Round each propeller of a pool cleaner's pump goes a shroud that also serves as the bearing for a hand-turned nozzle; 40,000 a year. It stands on three bosses of a sealed cap, on 21 mm radius at 120°, each with a hole for a 2.9 mm screw. Counting from the bosses' tops along the shaft, the cap's flange lies 7 mm below, and its 21.4 mm nose ends 2.5 mm above. The propeller, 57 mm across on an 18 mm hub, fills 11 to 23 mm. The nozzle's bore of 65.4 mm starts at 14.2 mm and narrows by 0.6° a side. Some 17.5 m³/h of pool water must enter from the side, below the propeller.

Water comes in sideways, so I hold the shroud up on three vanes and leave the rest open. Between the cap's flange and the lip at 12 mm there is a 19 mm opening, about 3,800 mm² less the vanes, against 2,535 mm² between duct and hub. The inlet is therefore not the throttle.

The duct is 20 mm long with a 59.6 mm bore, which leaves 1.3 mm round the propeller, and its lip is flared. Outside it measures 64.8 mm, so the nozzle turns with about 0.3 mm of clearance a side.

Injection moulding in ABS suits the shape. The vanes have a diamond section with the mould's parting on their ridge, so both halves draw without slides. A 2.5 mm foot plate centres on the cap's nose with 0.1 mm of play and takes the three screws.

CAD program (CadQuery, mm):

```python
"""Duct."""

import math
import cadquery as cq

FINE_DRAFT = 0.6
PASS = 3.2
POD_END = 78
NOSE_R = 10.7
FOOT_R, FOOT_Z, FOOT_T = 21, 10, 2.5
DUCT_LIP, DUCT_L, DUCT_BORE, DUCT_R = 100, 20, 29.8, 32.4


def sin(degrees):
    return math.sin(math.radians(degrees))


def cos(degrees):
    return math.cos(math.radians(degrees))


def tan(degrees):
    return math.tan(math.radians(degrees))


def turn(*points):
    """Revolves a profile of (radius, z) about Z."""
    return cq.Workplane("XZ").polyline(points).close().revolve(360, (0, 0, 0), (0, 1, 0))


def ring_of(count, shape, start=0.0):
    """Copies at even steps about Z."""
    return [shape.rotate((0, 0, 0), (0, 0, 1), start + k * 360 / count) for k in range(count)]


FEET = [(FOOT_R * cos(a), FOOT_R * sin(a)) for a in (90, 210, 330)]
VANE_RIDGE = [(FOOT_R + 4.8, FOOT_T / 2), (DUCT_BORE, DUCT_LIP - POD_END - FOOT_Z + 2)]


def make_duct():
    """The propeller's shroud on three vanes; the nozzle turns on its outside. Its feet stand on z = 0."""
    lip = DUCT_LIP - POD_END - FOOT_Z
    lean = DUCT_L * tan(FINE_DRAFT)
    duct = turn((DUCT_BORE + 1.2, lip), (DUCT_R, lip), (DUCT_R - lean, lip + DUCT_L - 0.8), (DUCT_R - lean - 0.5, lip + DUCT_L),
                (DUCT_BORE + lean, lip + DUCT_L), (DUCT_BORE, lip + 2), (DUCT_BORE + 0.3, lip + 0.8))

    base = cq.Workplane("XY").circle(NOSE_R + 3).extrude(FOOT_T)
    foot = cq.Workplane("XY").center(FOOT_R - 3.5, 0).rect(16, 7).extrude(FOOT_T).edges("|Z").fillet(2)
    for copy in ring_of(len(FEET), foot, start=90):
        base = base.union(copy)
    base = base.cut(cq.Workplane("XY").circle(NOSE_R + 0.1).extrude(FOOT_T))  # pilots on the cap's nose
    base = base.cut(cq.Workplane("XY").pushPoints(FEET).circle(PASS / 2).extrude(FOOT_T))

    # vanes of diamond section, with the ridge on the parting line
    (r0, z0), (r1, z1) = VANE_RIDGE
    side = (
        cq.Workplane("XZ")
        .polyline([(FOOT_R + 3, 0), (FOOT_R + 7.5, 0), (DUCT_R - 0.5, lip - 3), (DUCT_R - 0.2, lip + 1.5),
                   (DUCT_BORE, z1), (DUCT_BORE - 2.6, lip - 3), (FOOT_R + 3, FOOT_T)])
        .close()
        .extrude(2, both=True)
    )
    run = cq.Vector(r1 - r0, 0, z1 - z0)
    corners = [cq.Vector(x, y, z0) - run * 0.5 for x, y in [(r0 - 9, 0), (r0, -1.7), (r0 + 9, 0), (r0, 1.7)]]
    diamond = cq.Face.makeFromWires(cq.Wire.makePolygon(corners, close=True))
    vane = side.intersect(cq.Workplane(obj=cq.Solid.extrudeLinear(diamond, run * 2)))

    duct = duct.union(base)
    for copy in ring_of(len(FEET), vane, start=90):
        duct = duct.union(copy)
    return duct


result = make_duct()
```
